Inside a drone's battery, a pouch cell of 12 g lies on the flat floor of a plastic case and must not shift when the drone crashes at 100 times gravity. The cell is 20 by 40 mm, with its long lower edges rounded to 1 mm. Whatever goes between cell and floor takes height from the room in which the cell may swell, 0.8 mm in all. People lay it in by hand, 100,000 a year, and it must have nothing hard or sharp that could mark the pouch.

At 100 times gravity a 12 g cell pulls with 12 N. A double-sided adhesive tape of 15 by 32 mm has 480 mm², so the glue sees 0.025 MPa, which is little. I choose a PET carrier because it is thin, doesn't stretch as it is laid, and is easy to die cut. At 0.1 mm it leaves 0.7 of the 0.8 mm for swelling.

The tape stays 2.5 mm inside the cell's long edges and 4 mm inside its ends. It thus lies wholly on the flat of the pouch, even when it is placed a millimetre off. Corners of 1 mm radius don't catch or peel as sharp ones would.

CAD program (FreeCAD, mm):

```python
"""Cell tape."""

import FreeCAD as App
import Part
from FreeCAD import Vector

PAD_R = 1
CELL_W = 20
CELL_L = 40
TAPE_T = 0.1

width = CELL_W - 5
length = CELL_L - 8

tape = Part.makeBox(width, length, TAPE_T, Vector(-width / 2, -length / 2, 0))
corners = [
    e for e in tape.Edges
    if abs(e.Vertexes[0].Z - e.Vertexes[-1].Z) > TAPE_T / 2
]
result = tape.makeFillet(PAD_R, corners)
Part.show(result)
```
